Two small magnets in the side of a moving steel table trip the end switches beside it. They need a cover that keeps them in place for life without weakening their field. We build 2,000 tables a year, for clean rooms.

Take x from the table's middle and z from the machine's face. The magnets, 4 mm in diameter, are at x ±4, z 14, and lie 0.1 mm below the table's flank. Round them is a recess 16 mm long and 5.6 mm high, also centred at z 14. The table has M2 threads at x ±4, z 18.3, for screws with heads 3 mm wide and 0.6 mm high.

The flank runs from z 10.3 to z 21.4 and is 48 mm long. A fixed rail stands 1.5 mm away from it, and nothing may touch that rail.

The field has to pass through the cover, so it must be non-magnetic: 304 stainless sheet, which also suits a clean room. The part is flat, and at 2,000 a year laser cutting saves the cost of a die.

Thickness comes from the gap. With 0.5 mm of sheet and 0.6 mm of screw head, 0.4 mm is left to the fixed rail.

The plate is 20 mm long and runs from z 10.6 to z 20.2. It covers the whole recess, with 2 mm to spare at each end and 0.6 mm below, and keeps dirt out as well as magnets in. The magnets sit 0.1 mm under it, so they don't lift it off the flank.

Two 2.2 mm holes take the M2 screws above the recess. A notch 4 mm wide runs down between them from the top edge to z 17.2, still above the recess. Corners are rounded to 0.6 mm.

The model, in build123d:

```python
"""Magnet holder. Here y is the height above the machine's face, and z = 0 lies on the table's flank."""

from build123d import *

SCREW_HOLE_D = 2.2
HOLDER_L, HOLDER_T, HOLDER_TOP, HOLDER_BOTTOM, HOLDER_R = 20, 0.5, 20.2, 10.6, 0.6
HOLDER_NOTCH_W, HOLDER_NOTCH_Z = 4, 17.2
HOLDER_SCREW_X = 4
HOLDER_SCREW_Z = 18.3
SIDES = (-1, 1)


def outline(points):
    """A face through (x, y) or (x, y, corner radius)."""
    with BuildSketch() as shape:
        with BuildLine():
            Polyline(*[p[:2] for p in points], close=True)
        make_face()
        for x, y, radius in [p for p in points if len(p) == 3]:
            fillet(shape.vertices().sort_by_distance((x, y, 0))[0], radius)
    face = shape.face()
    return face if face.normal_at().Z > 0 else -face


def symmetric(half):
    """The points of a right half, followed by those of its mirror image."""
    return [*half, *[(-p[0], *p[1:]) for p in reversed(half)]]


def holder_corners():
    return symmetric([
        (HOLDER_L / 2, HOLDER_BOTTOM, HOLDER_R), (HOLDER_L / 2, HOLDER_TOP, HOLDER_R), (HOLDER_NOTCH_W / 2, HOLDER_TOP, HOLDER_R), (HOLDER_NOTCH_W / 2, HOLDER_NOTCH_Z, HOLDER_R)])


with BuildPart() as holder:
    with BuildSketch():
        add(outline(holder_corners()))
        with Locations([(s * HOLDER_SCREW_X, HOLDER_SCREW_Z) for s in SIDES]):
            Circle(SCREW_HOLE_D / 2, mode=Mode.SUBTRACT)
    extrude(amount=HOLDER_T)

result = holder.part
```
